- 15,000 a year, for a light body made of two upright walls with flat plates between them.
- The part draws the walls together so that they clamp the plates. The plates hold the inner faces 43.6 ± 0.05 mm apart.
- An M2 screw comes through each wall, on the part's axis, and reaches 3.8 mm past the inner face.
- In three places the axis lies 2.1 mm from a plate's face, which the part must not touch.
- In two places it also links opposite motor arms and carries about 50 N of tension in flight.
- The walls must be clamped at every combination of tolerances.

To clamp, the tie must always be shorter than the plates are wide. I make it 43.5 ± 0.03 mm: against 43.6 ± 0.05 mm the gap is 0.02 mm at least and 0.18 mm at most.

Drawn 6061-T6 tube, 3.6 mm outside with a 1.6 mm bore, suits it. The bore is already the core hole of an M2 thread, so a lathe only faces, chamfers and taps each end. The outside diameter leaves 0.3 mm to the nearby plate.

Each thread is 5.8 mm deep, which gives the tap its lead beyond the 3.8 mm that a screw enters. Round the thread 0.8 mm of metal is left, an area of 7 mm², so 50 N means 7 MPa. A small countersink at each mouth guides the screw.

CAD program (OpenSCAD, mm):

```openscad
// Cross tie.

$fn = 96;

PLATE_T = 1.2;
SCREW_D = 2.0;
TAP_DRILL = 1.6;
THREAD_DEPTH = 5.8;  // a screw enters 4 at most, which leaves room for the tap's lead
MOUTH_D = 2.2;  // the countersink of an M2 thread
BODY_W = 46;
INNER_W = BODY_W - 2 * PLATE_T;
TIE_D = 3.6;  // drawn tube whose bore is the thread's core hole
TIE_CHAMFER = 0.15;
TIE_L = INNER_W - 0.1;  // shorter by more than both tolerances, so that the walls always pinch deck and floor
eps = 0.01;

// An M2 thread that goes up from the origin, with its countersink.
module tapped_hole() {
    rotate_extrude()
        polygon([
            [0, -eps],
            [MOUTH_D / 2, -eps],
            [MOUTH_D / 2, 0],
            [SCREW_D / 2, (MOUTH_D - SCREW_D) / 2],
            [SCREW_D / 2, THREAD_DEPTH],
            [0, THREAD_DEPTH]
        ]);
}

module chamfered_rod() {
    rotate_extrude()
        polygon([
            [0, 0],
            [TIE_D / 2 - TIE_CHAMFER, 0],
            [TIE_D / 2, TIE_CHAMFER],
            [TIE_D / 2, TIE_L - TIE_CHAMFER],
            [TIE_D / 2 - TIE_CHAMFER, TIE_L],
            [0, TIE_L]
        ]);
}

module tie() {
    difference() {
        chamfered_rod();
        translate([0, 0, -eps])
            cylinder(d = TAP_DRILL, h = TIE_L + 2 * eps);
        tapped_hole();
        translate([0, 0, TIE_L])
            mirror([0, 0, 1])
                tapped_hole();
    }
}

tie();
```
